- Carries a floating friction disc on a motor shaft and passes 1.6 N m of braking torque to it.
- The disc has a square hole, 18.06 mm across flats with 1.5 mm corners, and must slide freely along the hub. Play between the two: at most 0.5 degrees.
- Datum: a shoulder on the shaft, where the diameter drops from 7.8 to 6.98 mm. The disc's square ends 4.8 mm behind it, and an encoder base begins 13.3 mm behind it.
- The shaft has two flats, 0.5 mm deep and 90 degrees apart, centred 7.4 mm behind the shoulder. A key can reach that spot from the side.
- The disc is put on from the rear, after the hub.
- Brake dust, no lubrication. One per motor, 5,000 motors a year.

A square block with a round bore presses well from powder, and sizing brings its flats true without milling. So the hub is sintered steel, with the bore reamed to 7 mm and steam-blackened.

It is 18 mm across flats. Against the disc's 18.06 that is 0.03 mm a side, acting about 7 mm out, or 0.5 degrees in all. The corners have a 2 mm radius, larger than the disc's, so the flats carry the load and not the corners.

Two M4 set screws bear on the shaft's flats at 7.4 mm. Their holes begin at 5.4 mm, clear of the disc, and a 6 mm screw ends flush with the hub, so nothing sticks out while it turns. The length of 11 mm leaves 1.6 mm behind the screws and 2.3 mm to the encoder base. A 0.6 mm lead-in at the rear helps the disc on.

The part in build123d (millimetres):

```python
"""Brake hub."""

from build123d import *

LEAD_IN = 0.3
FRONT_LEN = 15
REAR_LEN = 14
HOUSING_FLOOR = 3.5
SHEET = 0.5
STATOR_SHEETS = 60
CUP_LEN = 20
BRAKE_GAP = 0.12  # within 0.02: each set of spacers is ground to suit its armature and disc
ARMATURE_T = 2.9
DISC_T = 3.5
PLATE_T = 2.5
DRIVE_AF = 18
DRIVE_R = 2
DRIVE_LEN = 11
DRIVE_BORE = 7
DRIVE_CLEAR = 0.7
DRIVE_LEAD_IN = 0.6
DRIVE_LAND = 0.2
HUB_SCREW_D = 4
HUB_SCREW_BEHIND = 2.1
STACK = STATOR_SHEETS * SHEET
REAR_AT = FRONT_LEN + STACK
HOUSING_AT = REAR_AT + REAR_LEN
CUP_AT = HOUSING_AT + HOUSING_FLOOR
CUP_FACE = CUP_AT + CUP_LEN
SPACER_LEN = BRAKE_GAP + ARMATURE_T + DISC_T
DISC_AT, PLATE_AT = CUP_FACE + BRAKE_GAP + ARMATURE_T, CUP_FACE + SPACER_LEN
DRIVE_AT = DISC_AT + DRIVE_CLEAR
BASE_AT = PLATE_AT + PLATE_T
HUB_SCREW_AT = BASE_AT + HUB_SCREW_BEHIND
BOTTOM = (Align.CENTER, Align.CENTER, Align.MIN)


def level(z):
    return Plane.XY.offset(z)


def rims(part, z, d):
    """The round edges of diameter d at height z."""
    return [e for e in part.edges().filter_by(GeomType.CIRCLE) if abs(e.radius - d / 2) < 1e-3 and abs(e.center().Z - z) < 1e-3]


def brake_hub_blank(sizing=0, reaming=0):
    """The disc goes on over the lead-in at its rear end."""
    across, shoulder = DRIVE_AF + 2 * sizing, DRIVE_LEN - DRIVE_LEAD_IN
    with BuildPart() as hub:
        with BuildSketch():
            RectangleRounded(across, across, DRIVE_R + sizing)
        extrude(amount=shoulder)
        with BuildSketch(level(shoulder)):
            RectangleRounded(DRIVE_AF - 2 * DRIVE_LAND, DRIVE_AF - 2 * DRIVE_LAND, DRIVE_R - DRIVE_LAND)
        extrude(amount=DRIVE_LEAD_IN, taper=45)
        Hole(DRIVE_BORE / 2 - reaming)
    return hub.part


with BuildPart() as hub:
    add(brake_hub_blank())
    chamfer(rims(hub.part, 0, DRIVE_BORE), LEAD_IN / 2)
    with Locations((0, 0, HUB_SCREW_AT - DRIVE_AT)):
        Cylinder(HUB_SCREW_D / 2, DRIVE_AF, align=BOTTOM, rotation=(-90, 0, 0), mode=Mode.SUBTRACT)
        Cylinder(HUB_SCREW_D / 2, DRIVE_AF, align=BOTTOM, rotation=(0, 90, 0), mode=Mode.SUBTRACT)

result = hub.part
```
